A short toothed belt joins an actuator to a hinge, and it must not jump teeth when the flap is blocked. This part carries four guide posts beside the belt. Put the origin on the actuator's shaft, u toward the hinge shaft at 47 mm, v across. Both pulleys have 11 mm hubs that begin 3 mm off the actuator's bracket; the belt's back runs at a radius of 6.8 mm and its teeth are about 0.75 mm deep. The posts are 7 mm thick beside the belt and are held by M2.5 screws. The bracket has M2.5 threads at (-10.5, -1) and (-9.5, -10.5). The hinge shaft must slide out along its own axis, and the floor lies 14 mm below it, with the line between the shafts rising at 22 degrees.

For the belt to jump, its back has to lift by a tooth's depth, 0.75 mm. With the posts at v ±10.7 their surface stands about 0.4 mm off the belt, so it can't, and in normal running they don't touch. That gap has to be set, though: the two bracket screws stand only 9.6 mm apart with 0.2 mm of play all round, which lets the posts at u 44 swing about 2 mm either way. Once the belt is tensioned, slacken both screws, line the plate up until a 0.3 mm feeler, 5 mm wide so that it goes between the pulleys' flanges, slides along the belt's back under all four posts, and tighten them; no gap is then over 0.6 mm. I put them at u 0.5 and 44, next to the two pulleys, where a jump would begin.

The plate is 62 x 29 mm and 3 mm thick, which fills the space up to the hubs. A slot 15 mm wide starts round the actuator's shaft and is open at the hinge end, so both shafts pass and the belt can be tensioned. That leaves two prongs 7 mm wide for the posts' threads. Stainless 304 gives those M2.5 threads a firm hold in only 3 mm. The outline is laser-cut, and the small holes are drilled and tapped in a jig.

The part in CadQuery (millimetres):

```python
"""Belt keeper."""

import cadquery as cq

CLEARANCE = {2.5: 2.9, 3: 3.4, 4: 4.5, 5: 5.5, 6: 6.6}
KEEPER_T, KEEPER_W, KEEPER_U, KEEPER_GAP, KEEPER_SCREWS = 3, 29, (-14, 48), 15, [(-10.5, -1), (-9.5, -10.5)]
KEEPER_GUIDES = [(u, v) for u in (0.5, 44) for v in (-10.7, 10.7)]


def keeper_blank():
    start, end = KEEPER_U
    return (
        cq.Workplane("XY")
        .moveTo((start + end) / 2, 0)
        .rect(end - start, KEEPER_W)
        .extrude(KEEPER_T)
        .edges("|Z")
        .fillet(3)
        .faces(">Z")
        .workplane(origin=(0, 0, KEEPER_T))
        .pushPoints([(end, 0)])
        .slot2D(2 * end + KEEPER_GAP, KEEPER_GAP)
        .cutThruAll()
    )


result = (
    keeper_blank()
    .faces(">Z")
    .workplane(origin=(0, 0, KEEPER_T))
    .pushPoints(KEEPER_SCREWS)
    .hole(CLEARANCE[2.5])
    .faces(">Z")
    .workplane(origin=(0, 0, KEEPER_T))
    .pushPoints(KEEPER_GUIDES)
    .hole(2.5)
)
```
